This is the root and spar of a helicopter rotor blade: six per aircraft, 120 a year, one pattern for both directions of rotation.

Datum: the blade bolt, with x toward the tip and y toward the leading edge. The tip is at x = 973. The section is symmetric, 70 mm in chord and 12 % thick, with its leading edge at y = 19.

- The root enters a 14 mm fork slot, between two 2 mm metal plates, 28 mm wide, that reach to x = 60. A 10 mm bush sits at the bolt, and 4 mm pins at x = 24 and 46.
- A light trailing strip is glued on behind y = -3 or so.
- A 5 mm steel rod lies at y = 13 from x = 98 to 958, and a trim rod at y = 5 near the tip.

At 1,200 rpm the blade pulls 3.4 kN. The rods must never fly out. It flies in dry weather, and tooling money is short.

The spar needs strength along its length and must be made without moulds. Ash does both. Even if its 125 mm² outboard carried the whole 3.4 kN alone, it would see 27 MPa.

It is routed from a plank with a ball mill, one face after the other, and painted. The square corner of the lap takes a flat end mill. Only 0.5 mm of ash stays under the nose rods, so the grooved face comes first, and the rods are glued in before the other face is cut. A symmetric section lets the other rotor take the same blade turned over.

The root is a flat 10 mm core, so that two plates fill the 14 mm slot. They have some 4,200 mm² of glue, or 0.8 MPa. Beyond x = 62 the root thins until the plain section takes over near 110.

The rear edge is stepped by 4 mm at mid-thickness, which gives the strip a lap. A 60° scarf at its inner end avoids a sudden change of section.

The rod grooves open to one face for filling, but stop 12 mm short of the tip. That wood holds the short trim rod, but would not hold the one long steel rod asked for in the nose. Its 133 g, centred 655 mm from the mast, would pull 1.37 kN at 1,200 rpm. On its 19.6 mm² end that is 70 MPa, and ash crushes along the grain at some 50 MPa. Only glue would keep such a rod in.

So the nose rod is divided into four rods of 202 mm, 17 mm apart, each in its own groove with 12 mm of solid ash beyond it. In steel, the gaps would take 8 g out of the nose. The rods' designer is therefore asked for brass: four rods of 34 g make 135 g, against 133 g for the one of steel, and the balance along the chord stays.

The outermost rod pulls 0.52 kN, or 27 MPa on the wood. To push out the ash beyond it, it would have to shear some 145 mm² along the grain. That is 3.6 MPa, and ash bears some 13 MPa. The filling resin also packs the round end of each groove, so that the rod's flat end presses on all of it.

The part in OpenSCAD (millimetres):

```openscad
// Blade. Root and spar; the origin is the bolt. The section is symmetric, so the upper rotor takes the same blade turned over.

$fn = 96;

ROTOR_R = 1100;
CHORD = 70;
THICKNESS = 0.12;
TRAILING_T = 1;
LEADING_Y = 19;
ROOT_T = 14;
ROOT_W = 28;
ROOT_TAIL = 20;
ROOT_NECK = 24;
FULL_CHORD_X = 85;
ROOT_PLATE_T = 2;  // bonded plates hand the 3.4 kN pull of a blade at 1,200 rpm to its bush
ROOT_FLAT = 62;
ROOT_RAMP = 110;
ROOT_PINS = [24, 46];
ROOT_CORE = ROOT_T - 2 * ROOT_PLATE_T;
BUSH_D = 10;
FLAP_R = 24;
BOLT_X = 103;
BLADE_TIP = ROTOR_R - FLAP_R - BOLT_X;
SPAR_Y = -5;
SPAR_LAP = 4;
SCARF_X = 112;
SCARF_ANGLE = 60;
BOND = 0.1;
WEIGHT_D = 5;
NOSE_WEIGHT_Y = 13;
NOSE_WEIGHT_L = 202;
NOSE_WEIGHT_GAP = 17;
NOSE_WEIGHT_XS = [for (x = [99 : NOSE_WEIGHT_L + NOSE_WEIGHT_GAP : BLADE_TIP - 16]) [x, x + NOSE_WEIGHT_L]];  // four brass rods; one long rod would crush the ash at its end
TRIM_Y = 5;
TRIM_XS = [BLADE_TIP - 75, BLADE_TIP - 15];
SPLINE_STEPS = 12;


// Tangents of a smooth cubic through points p, relaxed from m in n rounds;
// h and d are the lengths and directions of the chords.
function tangents(h, d, m, n = 40) =
    n == 0 ? m : tangents(h, d, [
        for (i = [0 : len(m) - 1])
            i == 0 || i == len(m) - 1 ? m[i] :
                (h[i] * (3 * d[i - 1] - m[i - 1]) + h[i - 1] * (3 * d[i] - m[i + 1]))
                / (2 * (h[i - 1] + h[i]))
    ], n - 1);

function end_tangent(h0, h1, d0, d1) = d0 + (d0 - d1) * h0 / (h0 + h1);

// A smooth curve through the points, as a list of points.
function spline(p) =
    let (
        last = len(p) - 2,
        h = [for (i = [0 : last]) norm(p[i + 1] - p[i])],
        d = [for (i = [0 : last]) (p[i + 1] - p[i]) / h[i]],
        m = tangents(h, d, [
            end_tangent(h[0], h[1], d[0], d[1]),
            for (i = [1 : last]) d[i],
            end_tangent(h[last], h[last - 1], d[last], d[last - 1])
        ])
    )
    [
        for (i = [0 : last], k = [0 : SPLINE_STEPS - 1])
            let (t = k / SPLINE_STEPS, s = 1 - t)
            s * s * (1 + 2 * t) * p[i] + t * t * (3 - 2 * t) * p[i + 1]
                + h[i] * t * s * (s * m[i] - t * m[i + 1]),
        p[last + 1]
    ];

function half(u) =
    5 * THICKNESS * CHORD * (0.2969 * sqrt(u) - 0.126 * u - 0.3516 * pow(u, 2) + 0.2843 * pow(u, 3) - 0.1036 * pow(u, 4))
    + u * TRAILING_T / 2;

// NACA 0012, its trailing edge left thick enough to cut.
module airfoil() {
    top = [for (k = [0 : 14]) let (u = (1 - cos(180 * k / 14)) / 2) [LEADING_Y - u * CHORD, half(u)]];
    polygon(spline([
        for (k = [14 : -1 : 0]) top[k],
        for (k = [1 : 14]) [top[k][0], -top[k][1]]
    ]));
}

module blade_plan() {
    root = ROOT_W / 2;
    polygon([
        [-ROOT_TAIL, -root],
        [ROOT_NECK, -root],
        [FULL_CHORD_X, LEADING_Y - CHORD - 1],
        [BLADE_TIP, LEADING_Y - CHORD - 1],
        [BLADE_TIP, LEADING_Y + 1],
        [FULL_CHORD_X + 10, LEADING_Y + 1],
        [ROOT_NECK, root],
        [-ROOT_TAIL, root]
    ]);
}

// The whole blade as one solid, without its root plates.
module blade_form() {
    side = [[-ROOT_TAIL, ROOT_CORE / 2], [ROOT_FLAT, ROOT_CORE / 2], [ROOT_RAMP, 0.3]];
    intersection() {
        union() {
            translate([-ROOT_TAIL, 0, 0])
                rotate([90, 0, 90])
                    linear_extrude(BLADE_TIP + ROOT_TAIL)
                        airfoil();
            rotate([90, 0, 0])
                linear_extrude(2 * CHORD, center = true)
                    polygon([each side, for (i = [2 : -1 : 0]) [side[i][0], -side[i][1]]]);
        }
        linear_extrude(2 * ROOT_T, center = true)
            blade_plan();
    }
}

function scarf_x(y) = SCARF_X + (y - LEADING_Y + CHORD) * tan(SCARF_ANGLE);

// What the trailing strip covers, up to y.
module strip_plan(y) {
    rear = LEADING_Y - CHORD - 5;
    polygon([[scarf_x(rear), rear], [BLADE_TIP + 10, rear], [BLADE_TIP + 10, y], [scarf_x(y), y]]);
}

// A slot open at the top, its floor rounded for a rod.
module groove(xs, y, width) {
    r = WEIGHT_D / 2;
    flat = width / 2 - r;
    hull()
        for (x = xs)
            translate([x, y, 0])
                rotate_extrude()
                    polygon([
                        [0, ROOT_T],
                        [0, -width / 2],
                        for (a = [-90 : 360 / $fn : 0]) [flat + r * cos(a), -flat + r * sin(a)],
                        [width / 2, ROOT_T]
                    ]);
}

module bore(x, d) {
    translate([x, 0, 0])
        cylinder(h = 2 * ROOT_T, d = d, center = true);
}


WEIGHT_GROOVES = [for (xs = NOSE_WEIGHT_XS) [xs, NOSE_WEIGHT_Y], [TRIM_XS, TRIM_Y]];  // 0.5 mm of ash stays under the nose rods: glue them in before the other face is cut

difference() {
    blade_form();

    // the spar's lapped rear edge
    linear_extrude(2 * ROOT_T, center = true)
        strip_plan(SPAR_Y);
    linear_extrude(ROOT_T)
        strip_plan(SPAR_Y + SPAR_LAP);

    for (g = WEIGHT_GROOVES)  // each ends in 12 mm of solid ash, so that no weight can fly out
        groove(g[0], g[1], WEIGHT_D + BOND);

    bore(0, BUSH_D + BOND);
    for (x = ROOT_PINS)
        bore(x, 4 + BOND);
}
```
